Inside the hinged edge of a satellite's flat antenna panel, something has to join the two thin skins and hold the hinges. The skins lie 35 mm apart, the panel's side members leave 836 mm between them, and two hinge arms bolt on through the back skin at 290 mm either side of the middle, each with two M5 screws 52 mm apart on a line 6 mm in from the panel's edge. The hinges' pins lie 27.5 mm behind the back skin. The panel weighs 38 kg and sees 6 g along its length at launch, which the two hinges may have to carry alone; 105 are made a year.

At worst a hinge carries 38 × 9.81 × 6 / 2 = 1.1 kN, or 0.56 kN across each M5 screw. As the pin lies 27.5 mm behind the skin, this load also tips the arm about the panel's edge, 6 mm from the screws, and pulls each of them with 1.12 × 27.5 / 6 / 2 = 2.6 kN. Thin skins can't hold such threads, but a solid bar can.

It is flat bar of 6061-T6, 35 mm high and 12 mm wide, sawn to 836 mm. No milling is needed: the bar's height is the gap between the skins, and its two narrow faces are the bonding surfaces. The screws' line, 6 mm from the edge, runs down the middle of the 12 mm width and leaves 3.5 mm of metal on each side of a thread.

The four M5 threads are made in a jig from the back face and are 12 mm deep, over twice the screw's diameter. With 10 mm engaged, half the thread's cylinder in shear at 160 MPa holds π × 5 × 10 / 2 × 160 = 12.6 kN, well over the 2.6 kN pull. They are blind, so the front skin stays closed.

The part in build123d (millimetres):

```python
"""Hinge rail. The origin is the bar's middle; its -z face lies on the back skin."""

from build123d import *

ARRAY_W = 860
ARRAY_T = 37.5
ARRAY_SKIN, ARRAY_LAYER, ARRAY_BACK, RAIL_W = 1, 0.5, 1, 12
RAIL_H = ARRAY_T - ARRAY_SKIN - ARRAY_LAYER - ARRAY_BACK
HINGE_X = 290
ARM_FIX = 26
PITCH = {2.5: 0.45, 3: 0.5, 4: 0.7, 5: 0.8, 6: 1, 8: 1.25, 10: 1.5, 12: 1.75, 16: 2}
UP = (0, 0, 1)
ON_BASE = (Align.CENTER, Align.CENTER, Align.MIN)


def drill(spots, way, d, depth):
    with Locations(*[Plane(spot, z_dir=way) for spot in spots]):
        Cylinder(d / 2, depth, align=ON_BASE, mode=Mode.SUBTRACT)


def tap(spots, way, size, depth):
    """Blind threads, with the tap drill two pitches deeper."""
    drill(spots, way, size, depth)
    drill(spots, way, size - PITCH[size], depth + 2 * PITCH[size])


BAR_SPAN = ARRAY_W - 2 * RAIL_W
ARM_SCREWS = [(side * HINGE_X + x, RAIL_W / 2) for side in (-1, 1) for x in (-ARM_FIX, ARM_FIX)]
screws = ARM_SCREWS

with BuildPart() as piece:
    Box(BAR_SPAN, RAIL_W, RAIL_H)
    tap([(x, 0, -RAIL_H / 2) for x, _ in screws], UP, 5, 12)

result = piece.part
```
